- One side of a tower's eight-sided, tapering base. It carries the operating and cable fittings, and comes off for service.
- Datum: floor and tower axis. The base is 576 mm across flats at 105 mm height and 200 at 582. Neighbouring skins fill the sides next to it.
- Top: it fits under a flange whose underside is at 582. Two M4 screws come down through the flange, 91 mm from the axis and 20 to each side.
- Foot: a bracket on its inner face reaches under the floor plate, whose top is at 130.
- Fittings, across / height: light 23 / 535 and button −23 / 535, both M12; snap-in switch 0 / 378, cut-out 44.5 × 22; cord gland 0 / 320 and aerial 85 / 145, both M16.
- Earth: the panel carries mains fittings, so an M5 stud welded to its inner face at 55 / 225 takes an earth strap from the floor plate.
- Both side seams take a 9 mm wide sponge strip against drips.
- Hands reach under the foot to the bracket's screw, and shoes to the brake pedals.
- Wet disinfectant and UV-C. 300 a year.

A flat facet with folded edges does all of this, so I cut it by laser from 1.5 mm brushed 304 and fold it on a brake. It needs no mould and no paint.

At the top a tab folds inward under the flange. The sheet is too thin for M4 threads, so the tab has two 5.4 mm holes for clinch nuts, and the screws pull the panel up.

Along each seam a 12 mm return folds inward. It stiffens the edge and gives the 9 mm strip its seat. The returns start 42 mm up the slope, at about 144 mm height, so they pass above the floor plate. A gap of 1 mm stays between neighbouring skins.

Round fittings get 12.2 and 16.2 mm holes, and the switch its stated cut-out. All are cut with the outline. The earth stud is a bought piece, welded on after folding, so the model leaves it out.

The foot's cut edges are broken by 0.3 mm and its corners rounded to 1 mm, because hands reach past them.

The model, in build123d:

```python
"""Connection panel."""

from math import acos, atan, cos, degrees, radians, sin, tan
from build123d import *

SIDES = 8
STEP = 360 / SIDES
HALF = radians(STEP / 2)
RIM_Z, NECK_Z = 105, 582  # the wheels swivel under the rim
FOOT_AF, NECK_AF = 576, 200
SKIN_T, SKIN_R = 1.5, 1.5  # sheet and inner bend radius
SEAM_GAP = 1
EDGE_BREAK, FOOT_CORNER = 0.3, 1  # along the foot and up the seams to the returns, where a hand meets cut edges; and at the foot's two corners
RETURN_W, RETURN_FROM, RELIEF_W = 12, 42, 2  # the seam returns begin above the floor plate
TAB_IN = 84.5  # the top tabs reach this near to the axis
TAB_SCREW_R, TAB_SCREW_SIDE = 91, 20
LEAN = atan((FOOT_AF - NECK_AF) / 2 / (NECK_Z - RIM_Z))
SLANT = (NECK_Z - RIM_Z) / cos(LEAN)
TAPER = atan((FOOT_AF - NECK_AF) / 2 * tan(HALF) / SLANT)
CORNER_BEND = degrees(acos(cos(LEAN) ** 2 * cos(2 * HALF) + sin(LEAN) ** 2))
RETURN_BEND = 90 + CORNER_BEND / 2
TAB_BEND = 90 - degrees(LEAN)
FACET = Plane((0, -FOOT_AF / 2, RIM_Z), x_dir=(1, 0, 0), z_dir=(0, -cos(LEAN), sin(LEAN)))
LIGHT_AT, BUTTON_AT, SWITCH_AT, GLAND_AT, DOOR_AERIAL_AT = (23, 535), (-23, 535), (0, 378), (0, 320), (85, 145)
SMALL_HOLE = 12.2
GLAND_HOLE = 16.2
SWITCH_CUT = (44.5, 22)
CLINCH_HOLE = 5.4


def on_panel(across, height):
    """A place on the outside of the front facet, z outward."""
    return FACET.location * Pos(across, (height - RIM_Z) / cos(LEAN))


def setback(angle, t=SKIN_T, r=SKIN_R):
    """From the sharp outer corner of a bend to where its radius begins."""
    return (r + t) * tan(radians(angle) / 2)


def fold(face, a, b, angle, t=SKIN_T, r=SKIN_R, inward=True):
    """The bend along a to b of a sheet that lies under face and left of that line, and the face of the flange beyond: y runs away from the bend."""
    a, b, n = face.from_local_coords(a), face.from_local_coords(b), face.z_dir
    along = (b - a).normalized()
    hinge = Axis(a - n * (r + t), along) if inward else Axis(a + n * r, -along)
    bend = Solid.revolve(Face(Wire.make_polygon([a, b, b - n * t, a - n * t])), angle, hinge)
    swing = Axis((0, 0, 0), hinge.direction)
    return bend, Plane(hinge.position + ((a + b) / 2 - hinge.position).rotate(swing, angle), x_dir=-along, z_dir=n.rotate(swing, angle))


def edge_point(height, back):
    """On the right edge of a facet, so far up the slope and so far in from the sharp corner."""
    return Vector(FOOT_AF / 2 * tan(HALF) - height * tan(TAPER) - back / cos(TAPER), height)


def facet_edge(seam):
    """The right edge of a facet from the rim upward; its last two points bound the bend."""
    top = SLANT - setback(TAB_BEND)
    if not seam:
        return [edge_point(0, setback(CORNER_BEND)), edge_point(top, setback(CORNER_BEND))]
    gap = SEAM_GAP / 2 / sin(radians(RETURN_BEND))
    plain, back = gap + SKIN_T * tan(radians(CORNER_BEND) / 2), gap + setback(RETURN_BEND)
    up, out, start = Vector(-sin(TAPER), cos(TAPER)), Vector(cos(TAPER), sin(TAPER)), edge_point(RETURN_FROM, back)
    relief = [start - up * RELIEF_W + out * (back - plain), start - up * RELIEF_W - out, start - out]
    return [edge_point(0, plain), *relief, start, edge_point(top, back)]


def facet(left_seam, right_seam):
    """The front facet with its top tab, a return at each seam, and the bend to its right neighbour where that is the same sheet."""
    right, left = facet_edge(right_seam), [Vector(-p.X, p.Y) for p in reversed(facet_edge(left_seam))]
    tab_from, tab_to = right[-1] - Vector(1, 0), left[0] + Vector(1, 0)
    tab_l = NECK_AF / 2 - setback(TAB_BEND) - TAB_IN
    with BuildPart() as sheet:
        with BuildSketch(FACET) as outline:
            Polygon(*right, *left, align=None)
            feet = outline.vertices().group_by(Axis.Y)[0].sort_by(Axis.X)
            if left_seam or right_seam:
                fillet([foot for foot, seam in zip(feet, (left_seam, right_seam)) if seam], FOOT_CORNER)
        extrude(amount=-SKIN_T)
        add(fold(FACET, tab_from, tab_to, TAB_BEND)[0])
        with BuildSketch(Plane.XY.offset(NECK_Z)):
            narrow = tab_l * tan(HALF)
            Polygon((tab_to.X, -TAB_IN - tab_l), (tab_from.X, -TAB_IN - tab_l), (tab_from.X - narrow, -TAB_IN), (tab_to.X + narrow, -TAB_IN), align=None)
            with Locations((-TAB_SCREW_SIDE, -TAB_SCREW_R), (TAB_SCREW_SIDE, -TAB_SCREW_R)):
                Circle(CLINCH_HOLE / 2, mode=Mode.SUBTRACT)
        extrude(amount=-SKIN_T)
        for seam, a, b in ((right_seam, right[-2], right[-1]), (left_seam, left[0], left[1])):
            if seam:
                bend, flange = fold(FACET, a, b, RETURN_BEND)
                add(bend)
                with BuildSketch(flange):
                    Trapezoid((b - a).length, RETURN_W, 70, align=(Align.CENTER, Align.MIN))
                extrude(amount=-SKIN_T)
        if not right_seam:
            add(fold(FACET, *right, CORNER_BEND)[0])
    return sheet.part


def rim_edges(skin):
    """The outer and the inner cut edge along a skin's foot, and up its seams as far as the returns."""
    low = [e for e in skin.edges() if e.center().Z < RIM_Z + RETURN_FROM / 2]
    return [e for e in low if e.geom_type == GeomType.CIRCLE or e.length > 2 * SKIN_T]


def make_rear_panel(dressed=True):
    with BuildPart() as panel:
        add(facet(True, True))
        if dressed:
            chamfer(rim_edges(panel), EDGE_BREAK)
    return panel.part


dressed = True

with BuildPart() as panel:
    add(make_rear_panel(dressed))
    with Locations(on_panel(*LIGHT_AT), on_panel(*BUTTON_AT)):
        Hole(SMALL_HOLE / 2, 2 * SKIN_T)
    with Locations(on_panel(*GLAND_AT), on_panel(*DOOR_AERIAL_AT)):
        Hole(GLAND_HOLE / 2, 2 * SKIN_T)
    with Locations(on_panel(*SWITCH_AT)):
        Box(*SWITCH_CUT, 4 * SKIN_T, mode=Mode.SUBTRACT)

result = panel.part
```
